The gearmotors of a truck's water monitor stand in the open. Their rear ends, with the terminals, need a cover against spray, dust and hose washing.

The motor, measured from its rear face:
- 58.4 mm across at the face, with a 4 mm rounded edge, widening to 59 mm at 21 mm
- a lip 59.9 mm across from 22.4 to 23.2 mm, and behind it a groove 59.4 mm across from 24 to 25 mm
- 60 mm across beyond that

One round lead, 4 mm thick, leaves sideways, 9 mm from the rear face.

The cover goes on by a straight push, without tools, and must stay on when the truck shakes. Quantity: 1,200 a year.

A thin, slightly elastic cup suits a straight push, and HDPE stretches without cracking and doesn't mind water. I injection mould it.

It holds by a bead inside, 59.4 mm across, that jumps the motor's 59.9 mm lip and settles in the groove behind. The rim widens by 0.5/59.9 = 0.8%, which also lets the moulding be pushed off its core without a collapsing tool. The mouth is 60.2 mm wide and guides the cap on.

The walls are 2 to 3 mm thick and the cap is 35 mm long, so its rim lies well past the lip. The middle of the floor is set in by 1 mm and rests on the motor's face, which fixes how far the cap goes.

The lead leaves through a short tapered spout, in a slot 4.4 mm wide that runs on through the wall to the rim. The lead already stands out of the motor's side, and a closed rim would meet it 25 mm before the cap is home. Spout and slot cost the mould one slide.

Butyl sealant, which sticks to HDPE, fills the slot and the 0.2 mm round the lead, and seals the rim. A cable tie round the rim, pulled tight by hand, then keeps the slot from opening and the bead in its groove. The rim measures 205 mm round, so the tie is 300 mm long.

CAD program (CadQuery, mm):

```python
"""Motor cap. z runs along the motor's axis and out of its rear face, which lies at z = -1."""

import math
import cadquery as cq

CAP_LENGTH, CAP_WALL, CAP_SPOUT_Z, CAP_SPOUT_R, CAP_LEAD_D = 35, 2, 10, 37, 4.4
CAP_OUTSIDE = [(0, CAP_WALL - 1), (11.5, CAP_WALL - 1), (12.5, CAP_WALL), (31.6, CAP_WALL, 6), (31.9, -20), (32.5, -21), (32.7, CAP_WALL - CAP_LENGTH)]
CAP_BEAD = [(30, -27), (29.7, -26), (29.7, -25), (29.95, -24.2), (29.95, -23.4), (29.5, -22.4)]  # snaps over the lip of the motor's end bell
CAP_INSIDE = [(30.1, CAP_WALL - CAP_LENGTH), *CAP_BEAD, (29.25, 0, 4), (13.3, 0), (12.3, -1), (0, -1)]


def outline(points):
    """A sketch through the corners; a third number rounds that corner."""
    corners = [p[:2] for p in points]
    sketch = cq.Sketch().polygon([*corners, corners[0]])
    for p in points:
        if len(p) > 2:
            corner = cq.selectors.NearestToPointSelector((p[0], p[1], 0))
            sketch = sketch.vertices(corner).fillet(p[2]).reset()
    return sketch


cap = (
    cq.Workplane("XZ")
    .placeSketch(outline([*CAP_OUTSIDE, *CAP_INSIDE]))
    .revolve(360, (0, 0, 0), (0, 1, 0))
)

spout = cq.Solid.makeCone(
    4,
    4 + 6.5 * math.tan(math.radians(3)),
    6.5,
    pnt=cq.Vector(CAP_SPOUT_R, 0, -CAP_SPOUT_Z),
    dir=cq.Vector(-1, 0, 0),
)
cap = cap.union(cq.Workplane(obj=spout))

# the lead stands out of the motor's side, and slips in from the rim
lead = (
    cq.Workplane(cq.Plane(origin=(CAP_SPOUT_R, 0, -CAP_SPOUT_Z), xDir=(0, 0, 1), normal=(1, 0, 0)))
    .center(-CAP_LENGTH / 2, 0)
    .slot2D(CAP_LENGTH + CAP_LEAD_D, CAP_LEAD_D)
    .extrude(-9)
)

result = cap.cut(lead)
```
